A robot's elbow swings on the lower arm about J3 and carries the drive that rolls the forearm about J4. Take x along J4, zero above J3; J3 crosses 145 mm below. J3's gear unit (body 110 × 18, sixteen M5 on 123) seats 8 mm to the near side, its motor (spigot 70, four M5 on 90) 62 mm to the far side. J4's hollow gear unit (body 108 × 25, twelve M5 on 134) seats at x = 205. Its pinion, 26 across, turns 34 mm off axis, 30° below level on the far side, in a 30 × 7 bearing ending at x = 155. A motor cover (spigot 100, four M5 on 119) closes x = 32; its guard tube, 25 across, runs round the pinion's shaft and ends behind the bearing at x = 146.5. A clip for the J3 motor's lead seats at x = 67, level with J3 and 44 mm to the far side, on one M5. Cables enter through an M32 fitting at x = 158, near side; two leave through a 24 mm tube on J4. Two 25 mm buffers limit J3. J3 peaks at 612 N m; both drives hold grease. 400 yearly.

Two crossing drives, a cable room and two grease rooms call for a hollow casting. A356, heat-treated to T6, keeps weight off the shoulder, and at 400 a year sand patterns and three cores pay.

A barrel, 156 mm across with a 6 mm wall, lies along J4. A drum of 140 mm holds J3, and a broad web joins them. A wall 14 mm thick, from x = 141 to 155, parts the cables from J4's grease and holds the pinion's bearing and the cable tube. The gear chamber in front is 100 mm across: the pinion reaches 34 + 13 = 47 mm from the axis, so 3 mm stays free. The rear neck, left as cast at 94 mm, is too tight: the guard tube reaches 34 + 12.5 = 46.5 mm, and a sand core can stray by more than the 0.5 mm left. The neck must be cored at 88 mm and bored to 94 as far as x = 50, in one setting with the motor cover's seat.

J3's gear unit and motor seat from opposite sides. A 52 mm bore, cut with the gear unit's seat, is the gauge by which the motor's seat is centred.

The buffers seat on a solid block beside the drum. Seats carry 3 mm of stock, and cast walls have 1.2° draft.

The model, in build123d:

```python
"""Elbow housing."""

import math
from functools import cache
from typing import NamedTuple
from build123d import *
from build123d.topology import topo_explore_connected_faces

ELBOW_OFFSET = 145  # J3 to J4
DRAFT = 1.2  # of all sand castings
STOCK = 3  # on cast faces that are machined
LEAD = 0.5  # lead-in chamfer of seats and spigots
EDGE = 0.4  # break of the edges round milled faces
TIGHT = 0.012  # on the diameter: a bearing's ring that turns under the load is so tight, the other so loose
PITCH = {3: 0.5, 4: 0.7, 5: 0.8, 6: 1, 8: 1.25, 10: 1.5, 12: 1.75, 16: 1.5, 25: 1.5, 32: 1.5}
DRILL_POINT = 140
MARK_W = 5  # of the zero slots
SQUEEZE = 0.8  # fitted height of an O-ring or gasket over its free one


def top(z, x=0, y=0):
    return Plane((x, y, z), (1, 0, 0), (0, 0, 1))


def under(z, x=0, y=0):
    return Plane((x, y, z), (1, 0, 0), (0, 0, -1))


def near(y, x=0, z=0):
    return Plane((x, y, z), (1, 0, 0), (0, -1, 0))


def far(y, x=0, z=0):
    return Plane((x, y, z), (1, 0, 0), (0, 1, 0))


def front(x, y=0, z=0):
    return Plane((x, y, z), (0, 1, 0), (1, 0, 0))


def back(x, y=0, z=0):
    return Plane((x, y, z), (0, 1, 0), (-1, 0, 0))


def swung(face, angle):
    """The face, turned about its normal."""
    return Plane(face.location * Rot(0, 0, angle))


def polar(radius, angle):
    return radius * math.cos(math.radians(angle)), radius * math.sin(math.radians(angle))


def circle_of(pcd, count, start=None):
    """Evenly spaced spots, half a pitch off the x axis unless a start is given."""
    return [polar(pcd / 2, (180 / count if start is None else start) + 360 * k / count) for k in range(count)]


def outline(points):
    """A face through corners (u, v) or (u, v, radius)."""
    clockwise = sum(a[0] * b[1] - a[1] * b[0] for a, b in zip(points, [*points[1:], points[0]])) < 0
    face = Face(Wire.make_polygon([p[:2] for p in (points[::-1] if clockwise else points)]))
    for u, v, radius in (p for p in points if len(p) == 3):
        face = face.fillet_2d(radius, [face.vertices().sort_by_distance((u, v, 0))[0]])
    return face


def oblong(u0, u1, v0, v1, radius):
    return outline([(u0, v0, radius), (u1, v0, radius), (u1, v1, radius), (u0, v1, radius)])


def half_section(profile):
    """A sketch of (radius, height) corners."""
    return Plane.XZ.location * outline(profile)


def turned(profile, face=Plane.XY):
    """A half section, revolved about the face's normal."""
    return face.location * Solid.revolve(half_section(profile), 360, Axis.Z)


def boss(d, low, high, face):
    """A cast round, d across at low, with draft."""
    return Solid.make_cone(d / 2, d / 2 - (high - low) * math.tan(math.radians(DRAFT)), high - low, face.offset(low))


def prism(shape, low, high, face=Plane.XY):
    return face.location * Pos(0, 0, low) * Solid.extrude(shape, (0, 0, high - low))


def pad(shape, low, high, face=Plane.XY, draft=DRAFT):
    """A cast prism with draft."""
    return face.location * Pos(0, 0, low) * Solid.extrude_taper(shape, (0, 0, high - low), draft)


def slab(x0, x1, y0, y1, z0, z1):
    return Solid.make_box(x1 - x0, y1 - y0, z1 - z0, Plane((x0, y0, z0)))


class Flat(NamedTuple):
    """A face milled flat over w x h; land: the part of w beyond which both ends are bevelled."""
    face: Plane
    w: float
    h: float
    stock: float = STOCK + 1
    land: float = 0

    def solids(self):
        bevels = [outline([(way * self.land / 2, 0), (way * (self.land / 2 + self.stock), 0), (way * (self.land / 2 + self.stock), -self.stock)]) for way in (-1, 1) if self.land]
        cuts = [slab(-self.w / 2, self.w / 2, -self.h / 2, self.h / 2, 0, self.stock), *(prism(bevel, -self.h / 2, self.h / 2, near(0)) for bevel in bevels)]
        return [self.face.location * cut for cut in cuts]


class Seat(NamedTuple):
    """A round seat with a flat floor; cored: the hole that is there before. One with a lead-in is a fit."""
    face: Plane
    d: float
    depth: float
    cored: float = 0
    lead: float = LEAD

    def solids(self):
        r = self.d / 2
        mouth = [(r, -self.lead), (r + self.lead, 0)] if self.lead else [(r, 0)]
        return [turned([(0, -self.depth), (r, -self.depth), *mouth, (0, 0)], self.face)]


class Pocket(NamedTuple):
    face: Plane
    shape: Face
    depth: float
    tool: float = 12

    def solids(self):
        return [prism(self.shape, -self.depth, 0, self.face)]


class Holes(NamedTuple):
    """Drilled holes; thread: the depth that is tapped to d; fit: the depth that is reamed to d; sink: the break of the mouth."""
    face: Plane
    spots: list
    d: float
    depth: float
    thread: float = 0
    fit: float = 0
    flat: bool = False
    sink: float = 0

    @property
    def drill(self):
        return round(self.d - PITCH[self.d] + 0.01, 1) if self.thread else self.d - 0.2 if self.fit else self.d

    def solids(self):
        r, full = self.drill / 2, self.thread or self.fit
        point = 0 if self.flat or self.drill > 25 else r / math.tan(math.radians(DRILL_POINT / 2))
        mouth = [(r, -full), (self.d / 2, -full)] if full else []
        mouth += [(self.d / 2, -self.sink)] if self.sink else []
        hole = turned([(0, -self.depth - point), (r, -self.depth), *mouth, (self.d / 2 + self.sink, 0), (0, 0)])
        return [self.face.location * Pos(*spot) * hole for spot in self.spots]


class Rim(NamedTuple):
    """The square edges round a face and its larger openings, broken by a chamfer mill."""
    face: Plane
    outside: bool = True

    def lands(self, part):
        return [land for land in part.faces().filter_by(GeomType.PLANE) if land.normal_at().dot(self.face.z_dir) > 0.9999 and self.face.contains(land.center(), 0.001)]

    def edges(self, part):
        up, found = self.face.z_dir, []
        for land in self.lands(part):
            square = lambda edge: abs(neighbour(part, land, edge).normal_at(edge @ 0.5).dot(up)) < 0.5 and not part.is_inside(edge @ 0.5 + up * 0.2, 0.1)
            found += [edge for wire in land.inner_wires() if wire.length > 35 and all(map(square, wire.edges())) for edge in wire.edges()]
            found += filter(square, land.outer_wire().edges()) if self.outside else []
        return found


class Lip(NamedTuple):
    """The edge where a round seat breaks through a sloping skin, broken by a chamfer mill."""
    face: Plane
    d: float

    def edges(self, part):
        on_wall = lambda point: abs(math.hypot(point.X, point.Y) - self.d / 2) < 0.02 and point.Z > 0
        return [edge for edge in part.edges().filter_by(GeomType.BSPLINE) if edge.length > self.d / 4 and all(on_wall(self.face.to_local_coords(edge @ t)) for t in (0.2, 0.5, 0.8))]


def neighbour(part, face, edge):
    """The face on the other side of an edge."""
    return next(other for other in map(Face, topo_explore_connected_faces(edge, part)) if not other.is_same(face))


def tapped(face, spots, size, thread):
    return Holes(face, spots, size, thread + math.ceil(3 * PITCH[size]), thread=thread)


def spot_face(face, d, stock=STOCK + 1, cored=0):
    return Seat(face.offset(stock), d, stock, cored, 0)


def side_face(face, d, plane):
    """A face for something d across, cut from the plane down with the side of an end mill."""
    depth = -plane.to_local_coords(face.origin).Z
    return Pocket(Plane(face.origin + plane.z_dir * depth, face.z_dir, plane.z_dir), oblong(0, 16, -d / 2 - 7, d / 2 + 7, 6.5), depth + d / 2 + 0.5)


def zero_slot(face, start, end, depth):
    """Along the face's x. With the axis at its zero, a key lies in the slots of both links."""
    return Pocket(face, oblong(start, end, -MARK_W / 2, MARK_W / 2, 2.4), depth, 4)


def machine(cuts):
    """Takes the features off the part that is being built."""
    for cut in cuts:
        if isinstance(cut, (Rim, Lip)):
            chamfer(cut.edges(solid()), EDGE)
        else:
            add(cut.solids(), mode=Mode.SUBTRACT)


def edges_near(part, *points):
    return [part.edges().sort_by(lambda edge: edge.distance_to(point))[0] for point in points]


class Reducer(NamedTuple):
    """Its flange seats on z = 0, with the body in a bore below; the output face looks up."""
    name: str
    ratio: float
    grams: tuple  # case, output, input
    od: float
    flange: float
    case_screws: tuple  # circle, count, thread
    body: tuple  # diameter, depth
    nose: tuple  # diameter, height
    output: tuple  # diameter, height
    output_screws: tuple  # circle, count, thread
    pilot: float  # of the output, 3 high
    dowel: float
    hub: tuple  # the input: diameter, lower end, upper end
    bore: float = 0
    hub_screws: tuple = ()  # circle, count, thread
    sun: tuple = ()  # the input gear that it takes: module, teeth, shift

    @property
    def case_spots(self):
        return circle_of(*self.case_screws[:2])

    @property
    def output_spots(self):
        return circle_of(*self.output_screws[:2])

    @property
    def dowel_spot(self):
        return [(self.output_screws[0] / 2, 0)]


class Motor(NamedTuple):
    """Its flange seats on z = 0, the shaft points down, the sockets stand on +x."""
    name: str
    grams: float
    frame: float
    length: float
    encoder: tuple  # diameter, length
    flange: float
    screws: tuple  # circle, count, thread
    spigot: tuple  # diameter, height
    shaft: tuple  # diameter, length
    key: tuple  # width, height over the shaft, length
    end_thread: float
    socket: tuple  # from the flange, length, width, height
    waist: float = 0  # the body is so much slimmer than the flange

    @property
    def spots(self):
        return circle_of(*self.screws[:2], 45)

    @property
    def shoulder(self):
        return self.spigot[1] + 1

    @property
    def keyway(self):
        """From the axis to the floor of the keyway in a hub."""
        return self.shaft[0] / 2 + self.key[1] + 0.2

    @property
    def recess(self):
        return self.spigot[1] + RING_ROOM


SMALL_CORD = 2
LARGE_CORD = 3
RING_ROOM = SQUEEZE * SMALL_CORD
R3 = Reducer("cycloidal reducer 25, 137 to 1, 245 N m", 1 + 40 * 51 / 15, (1500, 2100, 200), 133, 14, (123, 16, 5), (110, 18), (110, 23), (88, 26), (66, 8, 8), 44, 6, (36, -18, 12), sun=(0.8, 15, 0.3))  # 40 pins, 51 teeth on each crankshaft
R4 = Reducer("strain wave reducer, hollow unit 32, 50 to 1, 76 N m, bore 26", 50, (950, 1850, 200), 145, 8, (134, 12, 5), (108, 25), (122, 13), (116, 17), (104, 12, 5), 76, 5, (38, -31, 10), 26, (32, 6, 3))
M3 = Motor("AC servo motor 80 frame, 220 V 750 W 2.4 N m, with 24 V brake 3.2 N m and 23-bit absolute encoder", 3000, 80, 112, (68, 22), 8, (90, 4, 5), (70, 3), (19, 34), (6, 2.5, 22), 5, (12, 28, 28, 22))
GLAND_THREAD = 32


def reducer_seat(face, unit, thread, cored):
    """The bore for a reducer's body and its O-ring, and the threads for its flange."""
    return [Seat(face, unit.body[0], unit.body[1] + SQUEEZE * LARGE_CORD, cored, 0.8), tapped(face, unit.case_spots, unit.case_screws[2], thread)]


def motor_seat(face, motor, thread, cored=0):
    return [Seat(face, motor.spigot[0], motor.recess, cored), tapped(face, motor.spots, motor.screws[2], thread)]


ELBOW_NEAR, ELBOW_FAR = -8, 62
BUFFER_STUD = (8, 14)
J3_BUFFER = (25, 25)
J3_STOP_Y = -43
J3_MARK_ANGLE = 52
J3_BUFFERS = [back(32, J3_STOP_Y, 74 - ELBOW_OFFSET), Plane(Pos(0, 0, -ELBOW_OFFSET) * Rot(0, -20, 0) * under(J3_BUFFER[1], 83, J3_STOP_Y).location)]  # their seats on the elbow housing


def face_ends(face, half, stock, plane):
    """Where the cast face of a lug, seen edge-on in a plane, ends: nearer to the plane's origin, and farther."""
    way = face.z_dir.cross(plane.z_dir) * half
    return sorted((tuple(plane.to_local_coords(face.offset(stock).origin + way * side))[:2] for side in (-1, 1)), key=lambda p: math.hypot(*p))


BARREL_R, BARREL_BACK, BARREL_FRONT, BARREL_WALL = 78, 32, 205, 6
ELBOW_R = 70
ELBOW_PADS, ELBOW_PAD_W, ELBOW_PAD_TOP = [(48, 64), (184, 202)], 74, 82
J3_SEAT, J3_MOTOR = near(ELBOW_NEAR, 0, -ELBOW_OFFSET), far(ELBOW_FAR, 0, -ELBOW_OFFSET)
J3_PLUGS = [(0, -46), (-46, 0)]  # vent and grease
WEB_NEAR, WEB_FAR = -22, 44
J3_NECK, J3_GAUGE = 92, 52  # the cored hole behind the reducer's O-ring; the bore by which the motor's seat is centred
J3_BLOCK = near(-56, 0, -ELBOW_OFFSET)
J3_CLIP = front(ELBOW_R - 3, 44, -ELBOW_OFFSET)
FITTING = near(-89, 158)
J4_SEAT = front(BARREL_FRONT)
J4_MODULE, J4_TEETH, J4_PINION_TEETH, J4_MOTOR_ANGLE = 1, 44, 24, -30
J4_PINION = polar(J4_MODULE * (J4_TEETH + J4_PINION_TEETH) / 2, J4_MOTOR_ANGLE)
J4_WALL = (141, 155)  # behind the gear chamber
J4_BEARING = (17, 30, 7)
J4_TUBE = (24, 21)
J4_GUARD = (25, 21, 24)  # round the pinion shaft: outside, bore, seat in the cover
J4_KEEPERS = [polar(19.5, J4_MOTOR_ANGLE + way * 110) for way in (-1, 1)]  # their washers hold the bearing in
REAR_SPIGOT = 100
REAR_SPIGOT_H = 3
REAR_SPOTS = circle_of(119, 4, 22.5)


@cache
def elbow_body():
    z, x0, x1 = -ELBOW_OFFSET, BARREL_BACK - STOCK, BARREL_FRONT + STOCK
    web = outline([(10, z + 40), (BARREL_BACK + 6, z + 60, 8), (BARREL_BACK + 6, -50), (185, -50), (185, -70), (86, -100, 60), (50, z - 44), (10, z - 30)])
    with BuildPart() as elbow:
        add(turned([(0, x0), (69, x0), (BARREL_R, 60, 50), (BARREL_R, 182, 60), (73, x1), (0, x1)], front(0)))
        add([pad(web, 0, -WEB_NEAR, near(0)), pad(web, 0, WEB_FAR, near(0)).mirror(Plane.XZ)])
        add([boss(2 * ELBOW_R, ELBOW_NEAR, STOCK, J3_SEAT), boss(2 * ELBOW_R, -ELBOW_FAR, STOCK, J3_MOTOR)])
        add(turned([(0, -30), (36, -30), (28, -14, 6), (27, 2), (0, 2)], FITTING))
        (a, b), (c, d) = (face_ends(seat, J3_BUFFER[0] / 2 + 2, STOCK, J3_BLOCK) for seat in J3_BUFFERS)
        add(pad(outline([(a[0], a[1] - 2), c, (*d, 3), (d[0] - 10, 100), (b[0], 100)]), J3_BLOCK.origin.Y, 0, J3_BLOCK))
        for a, b in ELBOW_PADS:
            block = outline([(a, 50), (b, 50), (b, ELBOW_PAD_TOP + 2), (a, ELBOW_PAD_TOP + 2)])
            half = pad(block, 0, ELBOW_PAD_W / 2, near(0))
            add([half, half.mirror(Plane.XZ)])
        fillet(edges_near(elbow.part, (122, WEB_FAR, -64), (122, WEB_NEAR, -75)), 6)
        fillet(edges_near(elbow.part, *[(FITTING.origin.X, -72, v) for v in (-30, 30)]), 5)
    return elbow.part


@cache
def elbow_rooms():
    """The cable room, the J4 gear chamber and the J3 grease room."""
    inner = BARREL_R - BARREL_WALL
    with BuildPart() as cables:
        add(turned([(0, BARREL_BACK - 10), (47, BARREL_BACK - 10), (47, BARREL_BACK + 18), (inner - 2, BARREL_BACK + 22, 5), (inner, 70), (inner, 174, 6), (57, 174, 6), (57, J4_WALL[0], 6), (0, J4_WALL[0])], front(0)))
    with BuildPart() as gears:
        add(turned([(0, J4_WALL[1] + STOCK), (47, J4_WALL[1] + STOCK, 3), (47, BARREL_FRONT + 10), (0, BARREL_FRONT + 10)], front(0)))
    with BuildPart() as grease:
        add(turned([(0, 16), (J3_NECK / 2, 16), (J3_NECK / 2, -28), (52, -34), (52, -52, 3), (J3_GAUGE / 2 - STOCK, -52), (J3_GAUGE / 2 - STOCK, -80), (0, -80)], J3_SEAT))
    return cables.part, gears.part, grease.part


ELBOW_JIG = [tapped(seat, [(0, 0)], BUFFER_STUD[0], BUFFER_STUD[1] + 2) for seat in J3_BUFFERS]
J4_CHAMBER = 100
ELBOW_CUTS = [
    spot_face(J3_SEAT, R3.od + 4, ELBOW_NEAR - J3_BLOCK.origin.Y + 1, J3_NECK),
    *reducer_seat(J3_SEAT, R3, 13, J3_NECK),
    Seat(J3_SEAT.offset(-52), J3_GAUGE, ELBOW_FAR - ELBOW_NEAR - 52 - M3.recess + 1, J3_GAUGE - 2 * STOCK),
    zero_slot(swung(J3_BLOCK, J3_MARK_ANGLE), R3.od / 2 - 1, 80, 8),  # forearm square to the lower arm
    spot_face(FITTING, 58, 3), Holes(FITTING, [(0, 0)], GLAND_THREAD, 22, thread=14, flat=True),
    spot_face(J3_BUFFERS[0], J3_BUFFER[0] + 3), side_face(J3_BUFFERS[1], J3_BUFFER[0], J3_BLOCK), *ELBOW_JIG,
    Pocket(J3_CLIP.offset(5), oblong(-9, 9, -22, 9, 5.5), 5, 10), tapped(J3_CLIP, [(0, 0)], 5, 10),
    spot_face(J3_MOTOR, 2 * ELBOW_R + 4, cored=J3_GAUGE),
    *motor_seat(J3_MOTOR, M3, 10, J3_GAUGE),
    Holes(J3_MOTOR, J3_PLUGS, 10, 20, thread=12),
    Flat(J4_SEAT, 156, 176),
    *reducer_seat(J4_SEAT, R4, 14, 94),
    Seat(J4_SEAT.offset(-R4.body[1] - SQUEEZE * LARGE_CORD), J4_CHAMBER, BARREL_FRONT - J4_WALL[1] - R4.body[1] - SQUEEZE * LARGE_CORD, lead=0),
    Seat(front(J4_WALL[1], *J4_PINION), J4_BEARING[1] + TIGHT, J4_BEARING[2]),
    Holes(front(J4_WALL[1] - J4_BEARING[2], *J4_PINION), [(0, 0)], J4_GUARD[0] + 1, 8, flat=True),
    tapped(front(J4_WALL[1], *J4_PINION), J4_KEEPERS, 4, 8.5),
    Seat(front(J4_WALL[1]), J4_TUBE[0], J4_WALL[1] - J4_WALL[0] + 1),
    spot_face(back(BARREL_BACK), 142, cored=94),
    Seat(back(BARREL_BACK), REAR_SPIGOT, REAR_SPIGOT_H + RING_ROOM, 94),
    tapped(back(BARREL_BACK), REAR_SPOTS, 5, 12),
    *[cut for a, b in ELBOW_PADS for cut in (Flat(top(ELBOW_PAD_TOP, (a + b) / 2), b - a + 4, ELBOW_PAD_W + 4, 3), tapped(top(ELBOW_PAD_TOP, (a + b) / 2), [(0, -30), (0, 30)], 6, 9))],
    zero_slot(top(ELBOW_PAD_TOP, ELBOW_PADS[1][1]), -4, 6, 6),
    *[Rim(face) for face in (J3_SEAT.offset(STOCK), J3_BLOCK, FITTING, J3_MOTOR, J4_SEAT, back(BARREL_BACK), top(ELBOW_PAD_TOP))],
]


def mouth(r, z, way):
    """Corners of a lead-in at the mouth z of a bore that runs toward way."""
    return [(r + LEAD, z), (r, z + way * LEAD)][::-way]


with BuildPart() as elbow:
    add(elbow_body())
    add(elbow_rooms(), mode=Mode.SUBTRACT)
    machine(ELBOW_CUTS)

result = elbow.part
```
